A survey drone stands on two legs, each leaning 20 degrees from upright, and this is the member between skid and hub. Measured along it from the skid's axis, a 25.1 mm socket holds it from 12 to 46 mm, with an M3 bolt across it at 20 mm, in the plane of the lean; two 25 mm clamps, each 7 mm wide, grip it at 340 and 382 mm. The ground can push straight up on the skid with 500 N, and the yearly need is 240.

Socket and clamps call for a round 25 mm outside, and the load is mostly bending, so a tube suits. It is sawn from stock and needs one drilled hole.

Of the 500 N, 171 N acts across the strut. At the lower clamp's face, 336.5 mm up, that makes 57.5 N m. A 1 mm wall gives a section modulus of 435 mm³ and so 132 MPa, plus 6 MPa from the push along the tube. 7075-T6 yields near 500 MPa, which leaves room for a landing on one leg.

The tube is 380 mm long. It starts at the socket's floor, 12 mm from the skid's axis, and ends 6.5 mm beyond the upper clamp, so both clamps grip over their full width. It weighs 80 g.

The 3.2 mm cross hole comes 8 mm from the lower end. Bending there is only 171 N x 20 mm = 3.4 N m, so the hole costs no useful strength. Black anodising protects it outdoors.

The part in OpenSCAD (millimetres):

```openscad
// Leg strut. It stands along z with its lower end at z = 0, which is 12 mm from the skid's axis; the leg leans in the YZ plane.

$fn = 96;

tube_d = 25;
tube_wall = 1;
cross_hole = 3.2;
strut_start = 12;
strut_l = 380;
strut_bolt = 20;

module tube(outside, inside, length) {
    linear_extrude(length)
        difference() {
            circle(d = outside);
            circle(d = inside);
        }
}

difference() {
    tube(tube_d, tube_d - 2 * tube_wall, strut_l);
    translate([0, 0, strut_bolt - strut_start])
        rotate([90, 0, 0])
            cylinder(d = cross_hole, h = tube_d + 2, center = true);
}
```
